The front idler wheel of a mower's rubber track is held between two arms, which together make a fork on the end of a 41.3 mm square steel tube; this is one arm, and 1200 are needed a year. From the idler's axis, the tube ends 99 mm behind on the centre plane, the wheel's radius is 80 mm, the axle's clamping faces stand 44.65 mm to each side, with an M10 bolt at each end, and the track's guide teeth sweep out to 33 mm each side. In hard reverse each arm feels about 1.9 kN backward and 1.2 kN downward at the axle, amid mud and stones, and the wheel with its axle must come out forward without springing the fork.

A whole fork would be a U 102 mm wide and 114 mm deep, and its first leg would foul the tool of a press brake as the second is folded. I make each half an L from 6.35 mm S355MC, laser-cut with one fold of 9 mm inside radius. The halves face each other across the centre plane and are welded to each other and to the tube.

The short leg, 58 mm high, works hardest. The backward load bends it beside the tube with 1.9 kN x 27 mm = 51 N m, or 130 MPa. The downward load twists it with 1.2 kN x 96 mm = 115 N m, or about 160 MPa of shear. Together they come to √(130² + 3 x 160²) = 306 MPa. That would overload the skin of an arm in S235, which yields at 235 MPa, by 30%, so I take S355MC, which yields at 355 MPa and takes the same fold. That leaves 16% in hand, and a fork must still be load-tested. Toward the axle the arm tapers to 42 mm.

An 11 mm slot, open to the front, lets wheel and axle slide out once the bolts are slack. If the halves touched, the arms would stand 89.3 mm apart inside, with no play over the axle's clamping faces, and paint or a tight fold would make them grip. So the halves are welded round an 89.8 mm spacer, with a gap of 0.5 mm between them that the weld fills, and the arms are trued afterwards until the spacer slides out by hand; the bolts then draw the arms in. The back wall clears the wheel by 12 mm.

The model, in FreeCAD:

```python
"""Fork arm."""

import math

import FreeCAD as App
import Part
from FreeCAD import Vector

T_HEAVY = 6.35
CLEAR = {3: 3.4, 4: 4.5, 6: 6.6, 8: 9, 10: 11}  # clearance holes, ISO 273
FORK_W, FORK_BACK, FORK_TIP, FORK_H, FORK_TIP_H, FORK_R = 102, 99, 15, 58, 42, 9


def strip(t, radius):
    """Section of folded sheet: one arm, its bend and half the back."""
    z = -FORK_H / 2
    side, back = FORK_W / 2, -FORK_BACK
    cx, cy = back + t + radius, side - t - radius

    def bend(r):
        d = r * math.sqrt(0.5)
        return Part.Arc(Vector(cx, cy + r, z), Vector(cx - d, cy + d, z), Vector(cx - r, cy, z)).toShape()

    return Part.Face(Part.Wire([
        Part.makeLine(Vector(FORK_TIP, side, z), Vector(cx, side, z)),
        bend(radius + t),
        Part.makeLine(Vector(back, cy, z), Vector(back, 0, z)),
        Part.makeLine(Vector(back, 0, z), Vector(back + t, 0, z)),
        Part.makeLine(Vector(back + t, 0, z), Vector(back + t, cy, z)),
        bend(radius),
        Part.makeLine(Vector(cx, side - t, z), Vector(FORK_TIP, side - t, z)),
        Part.makeLine(Vector(FORK_TIP, side - t, z), Vector(FORK_TIP, side, z)),
    ]))


def mirrored(half):
    """A whole plan, anticlockwise, from its left half."""
    return [*half, *[(x, -y) for x, y in half[::-1]]]


def make_fork_arm():
    """About the idler's axis."""
    # The fork is two arms welded together, since a brake can't close so deep a U
    # They are welded 0.5 apart, so that the axle slides out between them
    fork = strip(T_HEAVY, FORK_R).extrude(Vector(0, 0, FORK_H))

    # Side view, with the axle's slot open at the tip
    r = CLEAR[10] / 2
    points = mirrored([
        (0, r),
        (FORK_TIP, r),
        (FORK_TIP, FORK_TIP_H / 2),
        (3 * T_HEAVY - FORK_BACK, FORK_H / 2),
        (-FORK_BACK, FORK_H / 2),
    ])
    outline = Part.makePolygon([Vector(x, -FORK_W, z) for x, z in points])
    slot_end = Part.Arc(Vector(0, -FORK_W, -r), Vector(-r, -FORK_W, 0), Vector(0, -FORK_W, r)).toShape()
    side = Part.Face(Part.Wire(outline.Edges + [slot_end]))
    return fork.common(side.extrude(Vector(0, 2 * FORK_W, 0))).removeSplitter()


result = make_fork_arm()
Part.show(result)
```
